Over an encoder's glass disc goes a ring that keeps out dust and stray light, holds the collimator lens and carries the main circuit board. Heights are from the deck it stands on. The disc is 33 mm across and its top is at 3.15 mm. The lens, 5 mm across with a rim 1.2 thick and a crown 0.6 deep facing the disc, belongs at radius 14.5, at 270 degrees. The light source stands 0.2 mm off the board's underside and must be 5.8 mm behind the lens's flat side. A sensor board 0.8 mm thick lies on the deck from radius 8.6 to 29.8, 33 degrees each side of the lens; its screws, at radius 26, must stay reachable. M2.5 threads wait in the deck at ±25.5 mm. It is about 100 C there, and 10,000 are needed a year.

Black PBT with glass stops light and keeps its shape at 100 C, and one moulding can do all three jobs. The lens seat is at 4.4 mm, so the crown ends at 3.8, 0.65 above the disc. The flat side is then at 5.6, and a ring 11.6 high brings the light source 5.8 behind it.

The wall is 1.3 to 1.5 mm thick and 44 across, which clears the disc by some 4 mm and leaves the sensor board's screws outside, so the sensor can be trimmed with the ring on. A 1 mm high opening lets that board pass under the wall. The board needs this play to be trimmed, but it leaves a slit 0.2 mm high and some 24 mm long over the board, and 0.4 mm wide at each side of it, which would let in dust and light. So once the sensor is trimmed, a bead of black epoxy that stands 100 C closes the slit from outside. The epoxy is a thick paste, which doesn't run in toward the disc, and the bead is at most 1.5 mm wide, which keeps it off the screws' heads. To trim the sensor again, one has to cut the bead away and lay a new one. The lens holder is a 7.6 mm tube, joined to the wall by a short web. The lens is glued to its seat, since the tube as drawn still has nothing that keeps it from sliding back toward the board. Two ears take long M2.5 screws that clamp board and ring together. The wall, the lens holder and the ears have 0.6 degrees of draft.

The part in CadQuery (millimetres):

```python
"""Dust ring."""

import math
import cadquery as cq

CLEAR = {2: 2.4, 2.5: 2.9, 3: 3.4, 4: 4.5}
DETECTOR_T = 0.8
TRACK_R = 14.5
LENS_D = 5
LENS_CLEAR_D = 4
LENS_AT = 4.4
DUST_D, DUST_WALL, DUST_H, EAR_R, EAR_D = 44, 1.5, 11.6, 25.5, 6.6
HOLDER_D, HOLDER_H = 7.6, 8
OPTICS_ANGLE = 270
DETECTOR_R = (8.6, 29.8)
DETECTOR_SPAN = 33


def polar(radius, angle):
    return radius * math.cos(math.radians(angle)), radius * math.sin(math.radians(angle))


def slope(angle):
    return math.tan(math.radians(angle))


def cone(diameter, start, end, angle, at=(0, 0)):
    """A round boss or core pin of that diameter at start, narrowing toward end."""
    height = abs(end - start)
    solid = cq.Solid.makeCone(
        diameter / 2,
        diameter / 2 - height * slope(angle),
        height,
        cq.Vector(at[0], at[1], start),
        cq.Vector(0, 0, 1 if end > start else -1),
    )
    return cq.Workplane(obj=solid)


EARS = [(EAR_R, 0), (-EAR_R, 0)]
OPTICS = polar(TRACK_R, OPTICS_ANGLE)


def sector(radii, span, high):
    """A flat sector of a ring that reaches span to each side of the optics."""
    return (
        cq.Workplane("XZ")
        .moveTo(radii[0], 0)
        .rect(radii[1] - radii[0], high, centered=False)
        .revolve(2 * span, (0, 0, 0), (0, 1, 0))
        .rotate((0, 0, 0), (0, 0, 1), OPTICS_ANGLE - span)
    )


def eared_outline(workplane):
    """The outline that the dust ring and the main board share."""
    radius, half, blend = DUST_D / 2, EAR_D / 2, 1.5
    # centre of the blend between ring and ear, and where it meets the ring
    blend_y = half + blend
    blend_x = math.sqrt((radius + blend) ** 2 - blend_y**2)
    x, y = (c * radius / (radius + blend) for c in (blend_x, blend_y))
    return (
        workplane.moveTo(-x, y)
        .threePointArc((0, radius), (x, y))
        .tangentArcPoint((blend_x, half), relative=False)
        .lineTo(EAR_R, half)
        .threePointArc((EAR_R + half, 0), (EAR_R, -half))
        .lineTo(blend_x, -half)
        .tangentArcPoint((x, -y), relative=False)
        .threePointArc((0, -radius), (-x, -y))
        .tangentArcPoint((-blend_x, -half), relative=False)
        .lineTo(-EAR_R, -half)
        .threePointArc((-EAR_R - half, 0), (-EAR_R, half))
        .lineTo(-blend_x, half)
        .tangentArcPoint((-x, y), relative=False)
        .close()
    )


room, foot = DUST_D - 2 * DUST_WALL, DUST_H - HOLDER_H
top = cq.Workplane("XY", origin=(0, 0, DUST_H))

ring = eared_outline(top).extrude(-DUST_H, taper=0.6)
ring = ring.cut(cone(room + 0.2, 0, DUST_H, 0.6))

rib = (
    cq.Workplane("XY", origin=(0, 0, DUST_H))
    .center(*polar(room / 2 - 1.2, OPTICS_ANGLE))
    .rect(3, 3.6)
    .extrude(-(DUST_H - foot - 1), taper=0.6)
)
ring = ring.union(rib)

# holds the lens under the emitter and over the tracks
ring = (
    ring.union(cone(HOLDER_D, DUST_H, foot, 0.6, OPTICS))
    .cut(cone(LENS_D + 0.2, DUST_H, LENS_AT, 0.6, OPTICS))
    .cut(cone(LENS_CLEAR_D + 0.1, LENS_AT, foot, 3, OPTICS))
)

for ear in EARS:
    ring = ring.cut(cone(CLEAR[2.5] + 0.2, DUST_H, 0, 0.6, ear))

# the detector board passes under the wall; black epoxy closes the slit once the sensor is trimmed
ring = ring.cut(sector(DETECTOR_R, DETECTOR_SPAN + 1, DETECTOR_T + 0.2))

result = ring
```
